For a harbour hotel, our delivery robot wears a sailor's cap on its flat top. The upturned brim exists already; please design the soft top that stands inside it.

The brim is a round dish 2 thick. Measured from its floor's upper face, the inside is about 172 across at the bottom, with a small rounding in the corner, and widens to 200 at the rim, 68 up. Your part rests on that floor, is joined to it, and has to show above the rim from across a lobby. It carries nothing but must keep its shape without stuffing, through dusting and the odd pat on the head. Indoors only, one a robot, up to 3,000 a year.

It should look like cloth and yet stand by itself. Felt 2 mm thick does both once it is steamed over a block and trimmed, and the block is the only tool.

The crown is 168 across at its open lower edge, which leaves about 2 mm to the brim all round for sewing. It is 96 high, so 28 stands above the rim and is seen from a distance.

The sides lean in by 4 degrees and let the felt slip off the block. They run into the top through a 70 mm radius, which makes nearly a dome: a flat top would sag, while this one springs back after a pat.

The model, in build123d:

```python
"""Hat crown."""

import math
from build123d import *

CROWN_D = 168
CROWN_H = 98
FELT = 2


def tan(degrees):
    return math.tan(math.radians(degrees))


def crown_body(inset=0):
    radius, height = CROWN_D / 2 - inset, CROWN_H - FELT - inset
    with BuildPart() as body:
        with BuildSketch(Plane.XZ) as section:
            Polygon((0, 0), (radius, 0), (radius - height * tan(4), height), (0, height), align=None)
            fillet(section.vertices().sort_by_distance((radius, height, 0))[0], 70 - inset)
        revolve(axis=Axis.Z)
    return body.part


with BuildPart() as crown:
    add(crown_body())
    add(crown_body(FELT), mode=Mode.SUBTRACT)

result = crown.part
```
